Housing for the low-vacuum alarm on a glass lifter's handle, facing the operator. Positions are from the middle of the front face, in mm.
- Circuit board 66 x 38, holes 56 x 22 apart, with 11 free in front of it for lamps and buzzer.
- Three status lamps, 20 apart and 12 above the middle, behind a glued window of 49 x 9. A red warning lens of 10 at the middle. The buzzer must be heard from in front.
- Rocker switch in the wall at the operator's left: opening 12.9 x 19.2, centred 33 behind the face and 4 below the middle.
- A lid closes the back, with screws 75 x 35 apart. Its battery cradle reaches 19 inward.
- It stands on a 3 mm steel shelf, with 2.9 tapping screws from below at ±20, 40 behind the face.
- Indoors; 60 a year.

Sixty a year don't justify a mould, and the inside is full of posts, so the case is sintered in PA12. It is 86 x 46 x 58 mm with 2.5 mm walls, open at the back.

The depth leaves about 24 mm between the board and the battery cradle for leads and switch. Four posts hold the board 11 mm behind the front wall. Four more, in the corners, take the lid's screws. All have 2.3 mm pilot holes, so tapping screws cut their own thread.

The front has three lamp openings, a round one for the lens and a 46 x 3 mm slot that lets the buzzer out. The switch snaps into its cut-out in the side.

The lamp openings are 7 mm wide: the outer two end 23.5 mm from the middle and the window at 24.5, so that it has 1 mm of wall to be glued to at each end. Openings of 10 mm would end at 25 and leave a gap of 0.5 mm at each end, and a window wide enough to cover them would hit the board's posts, which begin at 24.8.

The wall alone is too thin for the screws from below. Two runners, 4 mm high, and small bosses inside give them 7.6 mm of depth.

CAD program (CadQuery, mm):

```python
"""Alarm case."""

import cadquery as cq

ALARM_W = 86
ALARM_H = 46
ALARM_L = 58
ALARM_WALL = 2.5
ALARM_RUNNER = 4
ALARM_LID_SCREWS, ALARM_FEET, ALARM_FOOT_Z = (75, 35), 40, 40
ALARM_WINDOW_Y, ALARM_WINDOW_PITCH, ALARM_LAMP_Y = 12, 20, 0
BOARD_HOLES = (56, 22)
BOARD_Z = 13.5
ROCKER_AT = (-4, 33)
TAPPING_PILOT = 2.3


def level(z):
    return cq.Workplane("XY", origin=(0, 0, z))


def grid(size):
    return [(sx * size[0] / 2, sy * size[1] / 2) for sx in (-1, 1) for sy in (-1, 1)]


floor = -ALARM_H / 2
feet = [(side * ALARM_FEET / 2, ALARM_FOOT_Z) for side in (-1, 1)]
runners = [(side * ALARM_FEET / 2, ALARM_L / 2) for side in (-1, 1)]

case = (
    cq.Workplane("XY")
    .rect(ALARM_W, ALARM_H)
    .extrude(ALARM_L)
    .edges("|Z")
    .fillet(6)
    .faces("<Z")
    .edges()
    .fillet(1.5)
)
cavity = (
    level(ALARM_WALL)
    .rect(ALARM_W - 2 * ALARM_WALL, ALARM_H - 2 * ALARM_WALL)
    .extrude(ALARM_L)
    .edges("|Z")
    .fillet(6 - ALARM_WALL)
)
case = case.cut(cavity)

for holes, top, depth, d in (
    (ALARM_LID_SCREWS, ALARM_L, 11, 7.4),
    (BOARD_HOLES, BOARD_Z, 9.5, 6.4),
):
    posts = level(ALARM_WALL).pushPoints(grid(holes)).circle(d / 2).extrude(top - ALARM_WALL)
    pilots = level(top).pushPoints(grid(holes)).circle(TAPPING_PILOT / 2).extrude(-depth)
    case = case.union(posts).cut(pilots)

back = cq.Workplane("XZ", origin=(0, floor, 0))
case = (
    case
    .union(back.pushPoints(feet).circle(7 / 2).extrude(-3.6))
    .union(back.pushPoints(runners).rect(8, ALARM_L - 12).extrude(ALARM_RUNNER))
    .cut(
        cq.Workplane("XZ", origin=(0, floor - ALARM_RUNNER, 0))
        .pushPoints(feet)
        .circle(TAPPING_PILOT / 2)
        .extrude(-(ALARM_RUNNER + 3.6))
    )
)

rocker = cq.Workplane("YZ").center(*ROCKER_AT).rect(19.2, 12.9).extrude(ALARM_W)
windows = (
    cq.Workplane("XY")
    .center(0, ALARM_WINDOW_Y)
    .rarray(ALARM_WINDOW_PITCH, 1, 3, 1)
    .rect(7, 6)  # leaves wall at both ends for the window's glue
    .extrude(ALARM_WALL)
    .edges("|Z")
    .fillet(1)
)
buzzer = (
    cq.Workplane("XY")
    .center(0, -ALARM_WINDOW_Y)
    .slot2D(46, 3)  # the buzzer sounds through it
    .extrude(ALARM_WALL)
)
lamp = cq.Workplane("XY").center(0, ALARM_LAMP_Y).circle(5).extrude(ALARM_WALL)

result = case.cut(rocker).cut(windows).cut(buzzer).cut(lamp)
```
